Acrylic side windows, 5 mm thick, are held inside a steel prize cabinet by rows of studs. Design the piece that goes between the nuts and the pane along each upright edge.

- Four M3 studs in a straight row, at 0, 90, 180 and 270 mm from the lowest. They stand 10.8 mm out of the wall, and the pane takes 5 mm of that. Plain nuts are 2.4 mm high.
- The window opening's edge runs 7 mm to one side of the stud line; the pane's edge runs 10 mm to the other side.
- The pane reaches from 24 mm below the lowest stud to 31 mm above the highest. A steel floor lies 25.5 mm below the lowest stud.
- Hands push on the pane from outside, so the nuts must not crack it.
- It is seen through the window and should match the white cabinet.
- Two windows with two upright edges each: 2,400 a year.

Acrylic cracks where a small nut presses on it, so the load has to spread along the edge. A flat steel bar over all four studs does that. It is laser-cut from 1.2 mm DC01 and powder coated white, with no folds.

It is 13 mm wide. Half of that, 6.5 mm, stays just short of the opening's edge at 7 mm, so the bar doesn't show in the clear area. At 318 mm long it runs 24 mm past the end studs, down to the pane's lower edge. Both ends are alike, so it can't be fitted the wrong way up.

The 3.4 mm holes take up small errors in stud position. Pane, bar and nut add up to 5 + 1.2 + 2.4 = 8.6 mm, which leaves 2.2 mm of thread showing. Six slots, 28 x 3.5 mm, lie in pairs between the holes.

The model, in CadQuery:

```python
"""Window strip. z counts from the cabinet's underside, so the lowest stud is at z = 324; the stud line is at y = 0."""

import cadquery as cq

SKIN = 1.2  # the bar's sheet
M3 = 3
CLEAR = {M3: 3.4}
WINDOW_Z = (313, 605)
PANE_LAP = 13
WINDOW_STUD_Z = (324, 414, 504, 594)

slot_spots = [
    (0, (low + high) / 2 + dz)
    for low, high in zip(WINDOW_STUD_Z, WINDOW_STUD_Z[1:])
    for dz in (-20, 20)
]

bar = (
    cq.Workplane("YZ")
    .pushPoints([(0, sum(WINDOW_Z) / 2)])
    .rect(PANE_LAP, WINDOW_Z[1] - WINDOW_Z[0] + 2 * PANE_LAP)
    .extrude(SKIN)
    .edges("|X")
    .fillet(2)
)
bar = bar.cut(
    cq.Workplane("YZ")
    .pushPoints([(0, z) for z in WINDOW_STUD_Z])
    .circle(CLEAR[M3] / 2)
    .extrude(SKIN)
)
bar = bar.cut(
    cq.Workplane("YZ")
    .pushPoints(slot_spots)
    .slot2D(28, 3.5, 90)
    .extrude(SKIN)
)

result = bar
```
